A robot's swing motor stands too far from the swing axis for its pinion to reach the centre gear, and your gear bridges the gap. The pinion has 18 teeth and the centre gear 66, both module 4, 20° and 30 mm wide. Their axes are 324 mm apart. Your axis lies on the straight line between them, 210 mm from the centre gear's.

It turns on two 6005 bearings (25 × 47 × 12) on a fixed post, with a 6 mm spacer between their inner rings. The housing leaves a round space of 180 mm about your axis.

The motor peaks at 88 N·m and 4,000 rpm, and reverses at every bag. The gears run in grease. Play in this train shows at the end of a 3 m arm. 300 a year.

The centre distance settles the teeth: 2 × (66 + z) = 210 gives 39, and 2 × (39 + 18) = 114 closes the rest of the 324. The tip diameter is 164 mm, which leaves 8 mm to the housing all round.

At the motor's peak the tooth force is 88 / 0.036 = 2.4 kN. An idler's teeth are bent both ways in every turn, so the steel is 16MnCr5, case-hardened for a hard flank over a tough core. The teeth are hobbed, then ground after hardening to take out the distortion. Only 0.08 mm comes off for backlash.

The width of 30 matches both neighbours and equals the two bearings with their spacer. Each end has a bearing seat, 46.97 across and 12 deep, tight because the outer ring turns with the gear. Between them a 42 mm bore leaves a shoulder 6 mm wide, which keeps the outer rings apart. The body stays solid.

CAD program (build123d, mm):

```python
"""Swing idler."""

import math
from collections import namedtuple
from build123d import *

UP = (0, 0, 1)
FRONT = (1, 0, 0)
FAR = (0, 1, 0)
SIDES = (-1, 1)
PITCH = {3: 0.5, 4: 0.7, 5: 0.8, 6: 1, 8: 1.25, 10: 1.5, 12: 1.75, 16: 2, 20: 2.5, 24: 3}
LEAD_IN = 0.8
Eye = namedtuple("Eye", "x y r")  # in an outline: a round end about this centre


def tangents(circles):
    """Heading of the line that leaves each circle for the next; a negative radius is a hollow."""
    return [math.atan2(v - y, u - x) + math.asin((r - s) / math.hypot(u - x, v - y))
            for (x, y, r), (u, v, s) in zip(circles, circles[1:] + circles[:1])]


def chamfered(corner, *neighbours):
    if len(corner) == 2 or corner[2] >= 0:
        return [corner]
    here = Vector(corner[:2])
    return [tuple(here + (here - Vector(p[:2])).normalized() * corner[2])[:2] for p in neighbours]


def outline(corners, inset=0):
    """A closed wire through corners (x, y), (x, y, radius) or (x, y, -chamfer) and round Eyes, moved inward by inset."""
    corners = [p for a, c, b in zip(corners[-1:] + corners, corners, corners[1:] + corners[:1]) for p in chamfered(c, a, b)]
    if sum(a[0] * b[1] - a[1] * b[0] for a, b in zip(corners, corners[1:] + corners[:1])) < 0:
        corners = corners[::-1]
    ways, circles = tangents([c if isinstance(c, Eye) else (*c[:2], 0) for c in corners]), []
    for k, c in enumerate(corners):
        turn = math.remainder(ways[k] - ways[k - 1], math.tau)
        r, mid = math.copysign(c[2], turn) if len(c) > 2 else 0, ways[k - 1] + turn / 2
        reach = r / math.cos(turn / 2)
        circles.append(c if isinstance(c, Eye) else (c[0] - reach * math.sin(mid), c[1] + reach * math.cos(mid), r))

    def on(k, way):
        x, y, r = circles[k % len(circles)]
        return Vector(x + (r - inset) * math.sin(way), y - (r - inset) * math.cos(way))

    edges = []
    for k, (_, _, r) in enumerate(circles):
        if r:
            turn = (ways[k] - ways[k - 1]) % math.copysign(math.tau, r)
            edges.append(Edge.make_three_point_arc(on(k, ways[k - 1]), on(k, ways[k - 1] + turn / 2), on(k, ways[k])))
        if (on(k, ways[k]) - on(k + 1, ways[k])).length > 1e-6:
            edges.append(Edge.make_line(on(k, ways[k]), on(k + 1, ways[k])))
    return Wire(edges)


def rect(x0, x1, y0, y1, r=0):
    return [(x0, y0, r), (x1, y0, r), (x1, y1, r), (x0, y1, r)]


def across(axis, at):
    """Sketch plane square to an axis: it carries (y, z) for x, (x, z) for y and (x, y) for z."""
    return {"x": Plane.YZ.offset(at), "y": Plane.XZ.offset(-at), "z": Plane.XY.offset(at)}[axis]


def prism(corners, axis, start, end):
    with BuildPart() as part:
        extrude(across(axis, start) * Face(outline(corners)), (start - end) if axis == "y" else (end - start))
    return part.part


def facing(point, out, x=None):
    """A place whose z points along out."""
    return Plane(point, x_dir=x or (FRONT if not out[0] else UP if out[1] else FAR), z_dir=out).location


def spun(profile, point=(0, 0, 0), out=UP):
    """A half section (radius, height), revolved."""
    with BuildPart() as part:
        revolve(Plane.XZ * Face(outline(profile)), Axis.Z)
    return part.part.transform_shape(Matrix(facing(point, out).wrapped.Transformation()))


def stepped(start, outside, inside=()):
    """Half section of a turned piece from its steps (diameter, up to), with a lead-in at every edge."""
    def flank(steps, way):
        points, z = [], start
        for k, (d, end) in enumerate(steps):
            first = k == 0 or way * (d - steps[k - 1][0]) > 3 * LEAD_IN
            last = k == len(steps) - 1 or way * (d - steps[k + 1][0]) > 3 * LEAD_IN
            points += [(d / 2 - way * LEAD_IN, z), (d / 2, z + LEAD_IN)] if first else [(d / 2, z)]
            points += [(d / 2, end - LEAD_IN), (d / 2 - way * LEAD_IN, end)] if last else [(d / 2, end)]
            z = end
        return points
    return flank(outside, 1) + (flank(inside, -1)[::-1] if inside else [(0, outside[-1][1]), (0, start)])


def polar(r, angle):
    return r * math.cos(math.radians(angle)), r * math.sin(math.radians(angle))


def hole_tools(*sets):
    """What the holes take away. A blind thread is drilled three pitches deeper."""
    tools = []
    for h in sets:
        r = h.d / 2
        mouth = [(h.sink[0] / 2, 0), (h.sink[0] / 2, -h.sink[1]), (r, -h.sink[1])] if h.sink else [(r, 0)]
        mouth = [(r + LEAD_IN, 0), (r, -LEAD_IN)] if h.kind == "bore" else mouth
        floor = [(r, -h.depth), (0, -h.depth)]
        if h.kind == "tap" and not h.through:
            core, end = r - PITCH[h.d] / 2, -h.depth - 3 * PITCH[h.d]
            floor[1:] = [(core, -h.depth), (core, end), (0, end)]
        tool = spun([(0, 0), *mouth, *floor])
        tools += [tool.moved(facing(p, h.out)) for p in h.points]
    return tools


SWING_MODULE = 4
SWING_TEETH = (66, 39, 18)
Gear = namedtuple("Gear", "module teeth width bore key holes")
BACKLASH = 0.02  # of the module, ground off each gear's teeth
IDLER_BEARING = (25, 47, 12)  # 6005
IDLER_BORE = IDLER_BEARING[1] - 0.03  # N7
SWING_IDLER = Gear(SWING_MODULE, SWING_TEETH[1], 30, [(IDLER_BORE, 12), (42, 18), (IDLER_BORE, 30)], 0, [])
KEYWAY = 3.3  # DIN 6885


def gear_blank(g):
    return stepped(0, [(g.module * (g.teeth + 2), g.width)], g.bore)


def tooth_gaps(g):
    """The gaps between involute teeth of 20 degrees; a tooth stands on +x."""
    pitch = g.module * g.teeth / 2
    base, root, tip = pitch * math.cos(math.radians(20)), pitch - 1.25 * g.module, pitch + 1.2 * g.module

    def involute(r):
        angle = math.acos(min(base / r, 1))
        return math.tan(angle) - angle

    def flank(r, side):
        half = (math.pi / 2 + BACKLASH) * g.module / (2 * pitch) + involute(r) - involute(pitch) - 0.15 * max(base - r, 0) / r
        return Vector(polar(r, 180 / g.teeth + side * math.degrees(half)))

    low = max(base, root + 0.3 * g.module)
    radii = [low + (tip - low) * k / 4 for k in range(5)]
    lines = [(flank(low, s), flank(root, s)) for s in SIDES] + [(flank(r, -1), flank(r, 1)) for r in (root, tip)]
    gap = Face(Wire([Edge.make_spline([flank(r, s) for r in radii]) for s in SIDES] + [Edge.make_line(*line) for line in lines]))
    gap = gap.fillet_2d(0.3 * g.module, gap.vertices().sort_by_distance((0, 0, 0))[:2])
    return [gap.rotate(Axis.Z, 360 * k / g.teeth) for k in range(g.teeth)]


g = SWING_IDLER

with BuildPart() as part:
    add(spun(gear_blank(g)))
    if g.holes:
        add(hole_tools(*g.holes), mode=Mode.SUBTRACT)
    if g.key:
        add(prism(rect(0, g.bore[0][0] / 2 + KEYWAY, -g.key / 2, g.key / 2), "z", 0, g.width), mode=Mode.SUBTRACT)
    extrude(tooth_gaps(g), g.width, dir=UP, mode=Mode.SUBTRACT)

result = part.part
```
